Needed: the shaft of a drone's direct-drive rotor, 1,200 a year. Heights run up from the lower face of the lower bearing.
- Two 6001 bearings (12 x 28 x 8 mm) sit at 0 to 8 and 22 to 30 mm, with a loose spacer between their inner rings.
- The rotor bell rests on the upper inner ring at 30 mm. Its bore is 11.97 mm and its top is at 46 mm.
- The propeller hub lies on the bell, with a central hole of 16 mm that needs centring.
- Bell, rings and spacer must be clamped together. Once the rotor is on, only the lower end can be reached.
- Thrust pulls the bell up with 260 N at its peak, at up to 3,600 rpm. Drive torque goes from bell to hub directly.
- Spray and dust reach the motor.

The thrust tries to lift the bell off the shaft, so I don't trust it to a press fit alone. A head 2 mm thick sits on top of the bell and carries the pull. It also centres the hub in its 16 mm hole, so it is ground to 16 m6, drawn as 16.01 mm, in one setting with the journal. A head of 15.8 mm would have 0.2 mm of play there, and the propeller could sit 0.1 mm off centre, where balance grade G6.3 allows 0.017 mm at 3,600 rpm. I ask the hub's designer to bore the hole to H7, in one setting with the blades' bores; the hub's screws then draw it down over the head. That leaves 0.0055 mm at most in the hub, and the journal, g6 in the inner rings, adds up to 0.0085 mm: 0.014 mm in all. The fit below it, 12.00 mm in an 11.97 mm bore, keeps the bell true.

The journal is ground to 11.99 mm, so the inner rings slide on. The shaft stops 0.5 mm above the lower bearing's face. A screw and washer from below therefore press on the ring and not on the shaft, and clamp rings and spacer against the bell. The M5 thread for it is 12 mm deep.

Strength is no issue: a stainless M5 screw clamps with 5 kN at most, which is 54 MPa on the 93 mm² left round the thread, and the 260 N of thrust adds no more than 3 MPa. Hardened 420 bears over 1,000 MPa. Wear and rust decide the material, so it is 420 stainless, turned, hardened to 50 HRC and then ground.

CAD program (FreeCAD, mm):

```python
"""Motor shaft, head up. The lower face of the lower bearing is at z = 58."""

import FreeCAD as App
import Part
from FreeCAD import Vector

BEARING_BORE = 12
BEARING_W = 8
BEARING_Z = (58, 80)
JOURNAL_D = BEARING_BORE - 0.01
SHAFT_SHORT = 0.5
BELL_TOP = 104
SHAFT_HEAD_D = 16
SHAFT_HEAD_H = 2


def turned(profile):
    """A solid of revolution from (diameter, position along the axis)."""
    points = [Vector(d / 2, 0, h) for d, h in profile]
    face = Part.Face(Part.makePolygon(points + points[:1]))
    return face.revolve(Vector(0, 0, 0), Vector(0, 0, 1), 360)


low = BEARING_Z[0] + SHAFT_SHORT
seat = BEARING_Z[1] + BEARING_W + SHAFT_SHORT
top = BELL_TOP + SHAFT_HEAD_H
head = SHAFT_HEAD_D + 0.01  # m6, to centre the hub's H7 hole

result = turned([
    (5, low), (BEARING_BORE - 1, low), (JOURNAL_D, low + 0.5), (JOURNAL_D, seat),
    (BEARING_BORE, seat + 0.5), (BEARING_BORE, BELL_TOP), (head, BELL_TOP),
    (head, top - 0.5), (head - 1, top), (0, top), (0, low + 16.3),
    (4.2, low + 15), (4.2, low + 12), (5, low + 12),
])
Part.show(result)
```
